- Close the front of a clamped stack of live 480 V bus bars, and insulate the foremost bar from the earthed steel channel that clamps it. Indoor panelboard, 2,000 a year.
- Datum: the bar's front face, at its middle hole. The bar is 55 mm wide and 6 thick, with 18 mm holes at 0 and ±114.3 mm. It runs on below the stack. Within the stack, breakers plug onto both its long edges, and their jaws need room in front of it.
- Behind the bar, each hole continues as a socket 17.8 mm wide and 8.5 mm deep.
- The channel is 33 mm wide and 286 mm long, centred on the datum. It must stay in line while M8 bolts at ±114.3 mm pull it down with 5 kN each.
- The bolts end 26.5 mm in front of the datum. The channel and all hardware on the lower one take 16 mm, and its last nut needs full thread.
- Loose 12 mm insulating tubes on the bolts, pushed fully back, end 4 mm in front of the datum. They must not slide out forward or be clamped.
- Keep 25.4 mm, through air and over surfaces, from the bar to the channel and to the bolts, which are earthed too.

Bolt length decides the depth. A 6 mm spine, 26 mm wide to leave the jaws 14.5 mm of bar on each side, and a 6 mm plate put the face 12 mm in front of the bar; with 16 mm of hardware the last nut would end at 28 mm, past the bolt's tip at 26.5. The channel therefore lies in a bed 3 mm deep, and 1.5 mm of bolt stands proud.

- **Air gap.** The plate is 340 mm long and ends 27 mm beyond the channel. With 9 mm of height, the way round its end to the channel is about 36 mm.
- **Alignment.** The bed has 0.4 mm of play on each side, and three pairs of low ribs continue its walls.
- **Tubes.** Each bore ends in a 2.5 mm lip with a 9.5 mm hole, which passes the bolt and stops the tube. The lip starts 6.5 mm in front of the bar, so the tube keeps 2.5 mm of free play.
- **Spigots.** They are 14 mm long, line the bar holes and stop 0.5 mm short in the sockets. The way from the bar round their tips and over the front end of the tube to the bolt is about 30 mm.

The plate also has edge rims and three shallow pockets. It is compression moulded in BMC, with draft.

The model, in build123d:

```python
"""Front insulator."""

from math import radians, tan
from build123d import *

SIDES = (-1, 1)
DRAFT = 1
POLE = 38.1
STACK_LONG = 340
BOLT_PITCH = 3 * POLE
BAR_T = 6
STACK_HOLES_Y = [k * BOLT_PITCH for k in (-1, 0, 1)]
STACK_SLEEVE = 12
STACK_HOLE = 18
PLAY = 0.4  # on the diameter of tubes and spigots, and on each side of the channel
SPIGOT_NEST = 8
FIN_BEYOND = 13
SPINE_W, SPINE_LONG, SPINE_WALL = 26, STACK_LONG - 2 * FIN_BEYOND, 4
SPINE_CELLS = [(s * y, long) for s in SIDES for y, long in ((35, 44), (81, 40), (140, 25))]
FRONT_W, FRONT_SPINE, FRONT_T, FRONT_RELIEF, FRONT_RIM, FRONT_RIM_HIGH = 69, 6, 6, 3, 2.5, 6
FRONT_POCKET_W, FRONT_POCKETS, FRONT_RIB = 56, [(57, 38), (-57, 38), (-167, 24)], 10
FRONT_LIP_BORE, FRONT_LIP = 9.5, 2.5
FRONT_BED = FRONT_SPINE + FRONT_T - FRONT_RELIEF  # the clamp channel lies sunk, which leaves thread for the last nut on the lower bolt
CHANNEL_W = 33
CHANNEL_LONG = 286
UP = (Align.CENTER, Align.CENTER, Align.MIN)
OVER = Rot(0, 180, 0)


def drafted(d, high, mode=Mode.ADD, opens=False):
    """A moulded boss or bore that rises from diameter d and narrows, or opens, by the draft."""
    Cone(d / 2, d / 2 + (1 if opens else -1) * high * tan(radians(DRAFT)), high, align=UP, mode=mode)


def spine_cells(z, deep):
    """Cores the spine of a stack insulator from its face at z."""
    with BuildSketch(Plane.XY.offset(z)) as cells:
        for y, long in SPINE_CELLS:
            with Locations((0, y)):
                RectangleRounded(SPINE_W - 2 * SPINE_WALL, long, SPINE_WALL / 2)
    extrude(cells.sketch, deep, taper=DRAFT, mode=Mode.SUBTRACT)


def stack_spigots():
    """From the back of an insulator they line the holes of a bar, and nest in the insulator behind it."""
    with Locations(*[Pos(0, y) * OVER for y in STACK_HOLES_Y]):
        drafted(STACK_HOLE - PLAY, BAR_T + SPIGOT_NEST)


face = FRONT_SPINE + FRONT_T
rib_from = CHANNEL_W / 2 + PLAY
with BuildPart() as insulator:
    with BuildSketch(Plane.XY.offset(FRONT_SPINE)):
        Rectangle(FRONT_W, STACK_LONG)
    extrude(amount=FRONT_T, taper=DRAFT)
    with BuildSketch(Plane.XY.offset(FRONT_SPINE)):
        Rectangle(SPINE_W, SPINE_LONG)
    extrude(amount=-FRONT_SPINE, taper=DRAFT)
    spine_cells(0, FRONT_SPINE - 1)
    with BuildSketch(Plane.XY.offset(face)):
        with GridLocations(FRONT_W - FRONT_RIM - 0.5, 0, 2, 1):
            Rectangle(FRONT_RIM, STACK_LONG - 0.5)
    extrude(amount=FRONT_RIM_HIGH, taper=DRAFT)
    with BuildSketch(Plane.XY.offset(face)):
        with GridLocations(FRONT_POCKET_W / 2 + rib_from, BOLT_PITCH, 2, 3):  # they hold the clamp channel in line
            Rectangle(FRONT_POCKET_W / 2 - rib_from, FRONT_RIB)
    extrude(amount=FRONT_RELIEF, taper=DRAFT)
    with BuildSketch(Plane.XY.offset(face)):
        for y, long in FRONT_POCKETS:
            with Locations((0, y)):
                Rectangle(FRONT_POCKET_W, long)
    extrude(amount=-FRONT_RELIEF, taper=DRAFT, mode=Mode.SUBTRACT)
    with BuildSketch(Plane.XY.offset(face)):
        Rectangle(CHANNEL_W + 2 * PLAY, CHANNEL_LONG + 4 * PLAY)
    extrude(amount=FRONT_BED - face, taper=DRAFT, mode=Mode.SUBTRACT)
    stack_spigots()
    with Locations(*[(0, y, FRONT_BED - FRONT_LIP) for y in STACK_HOLES_Y]):  # the sleeves end under a lip
        drafted(FRONT_LIP_BORE, FRONT_LIP, Mode.SUBTRACT)
        with Locations(OVER):
            drafted(STACK_SLEEVE + PLAY, face + BAR_T + SPIGOT_NEST, Mode.SUBTRACT, opens=True)

result = insulator.part
```
